A chip conveyor needs two cross-pieces, and I'd like one design for both.

The first joins two upright 30 mm square posts whose inner faces are 170 mm apart. The second runs through both side plates where the conveyor bends upward. Those plates are 3 mm thick and 170 mm apart over their outer faces, and the piece should end flush with them. At its middle it carries a shoe that guides the chain. If a jam is cleared by running the chain backwards, the shoe pushes on it with up to 3.9 kN. The chain passes 43 mm above and below the piece's centre line.

Oil and chips reach both places. At two per machine that makes 48 a year.

Both places need the same 170 mm, so one plain length of tube serves them. I take 30 x 30 x 2 mm square tube in S235, sawn square at both ends. It matches the posts' width, so the faces line up for welding, and it leaves 28 mm to the chain on either side.

The shoe's load decides whether that is strong enough. Taken as simply supported over the 164 mm between the side plates, 3.9 kN at the middle gives 160 N m. With its rounded corners the tube's section modulus is about 1,810 mm³, so the stress is about 88 N/mm², well under the steel's 235. Square tube also stops the shoe from turning, which a round bar would leave to the weld alone.

There are no holes or machined faces. The piece is painted after it is welded in.

The model, in CadQuery:

```python
"""Conveyor tie."""

import cadquery as cq

TUBE_WALL = 2
CONVEYOR_X = (330, 500)
POST = 30


def size(span):
    return span[1] - span[0]


def box_tube(length, side=POST, t=TUBE_WALL):
    outer = cq.Workplane("XY").rect(side, side).extrude(length).edges("|Z").fillet(2 * t)
    bore = cq.Workplane("XY").rect(side - 2 * t, side - 2 * t).extrude(length).edges("|Z").fillet(t)
    return outer.cut(bore)


tie = box_tube(size(CONVEYOR_X))

result = tie
```
